- Links the nut of a knee's ball screw to a fork on the shank, and lets it swing.
- Datum: the swing axis where it crosses the screw's axis.
- Ball nut above: M18 x 1 nose, 8 mm long; its 20 mm shoulder seats 12.5 mm above the datum.
- The 12 mm screw passes right through and comes out below.
- Fork: bush flanges face each other 25 mm apart. On each side a shoulder screw comes in, 8 mm shoulder, M6 thread 6 mm long; the end of its shoulder needs a flat seat 12.4 mm from the screw's axis.
- The shank's wall is 24 mm behind the swing axis.
- Load: 1220 N along the screw, either way, while swinging about 9 deg.
- Indoors, dry; 5 needed a year.

If the swing axis missed the screw's axis, 1220 N would bend the screw. So both cross in the middle of one small block, milled from 7075-T6.

The block is 24.8 mm wide, which leaves 0.1 mm of play to each bush flange. It is 23 mm deep and 12 mm high, and a 22 mm round neck rises from it to the nut's seat. The farthest corner swings on a radius of about 17 mm, well clear of the wall at 24 mm.

Thread and seat are cut from above in one set-up, so the nut sits square. The thread is 9.6 mm deep for the 8 mm nose, and a 13 mm bore clears the screw below it. The M6 threads run in from both sides and open into that bore. The shoulder screws end 0.4 mm from the ball screw, so longer ones must not be fitted.

The model, in CadQuery:

```python
"""Nut carrier. The knee's ball nut screws into its top, and it swings between the frame's front lugs."""

import cadquery as cq

FINE = 1  # pitch of the large threads in the drives
PIVOT_D = 8
BUSH_FLANGE = 1
END_PLAY = 0.1
BUSH_GAP = BUSH_FLANGE + END_PLAY
KNEE_PIN = (PIVOT_D, 12, 6, 6)
FORK_Y = 13.5
FLANGE_Y = FORK_Y - BUSH_GAP
SCREW_D = 12
NUT_THREAD = 18
NUT_NOSE = 8
CARRIER_X, CARRIER_Z, CARRIER_THREAD, CARRIER_BORE = 11.5, (-6, 12.5), NUT_NOSE + 1.6, SCREW_D + 1
NUT_CORE = NUT_THREAD - FINE

block = (
    cq.Workplane("XY", origin=(0, 0, CARRIER_Z[0]))
    .rect(2 * CARRIER_X, 2 * FLANGE_Y)
    .extrude(-2 * CARRIER_Z[0])
    .edges("|Z")
    .fillet(3)
)
collar = (
    cq.Workplane("XY", origin=(0, 0, -CARRIER_Z[0]))
    .circle((2 * CARRIER_X - 1) / 2)
    .extrude(CARRIER_Z[1] + CARRIER_Z[0])
)
pin_bore = cq.Workplane("XZ").circle(KNEE_PIN[2] / 2).extrude(FLANGE_Y, both=True)

result = (
    block.union(collar)
    .faces(">Z").workplane(origin=(0, 0, 0)).hole(NUT_THREAD, CARRIER_THREAD)
    .faces(">Z").workplane(origin=(0, 0, 0)).hole(NUT_CORE, CARRIER_THREAD + FINE)
    .faces(">Z").workplane(origin=(0, 0, 0)).hole(CARRIER_BORE)
    .cut(pin_bore)
)
```
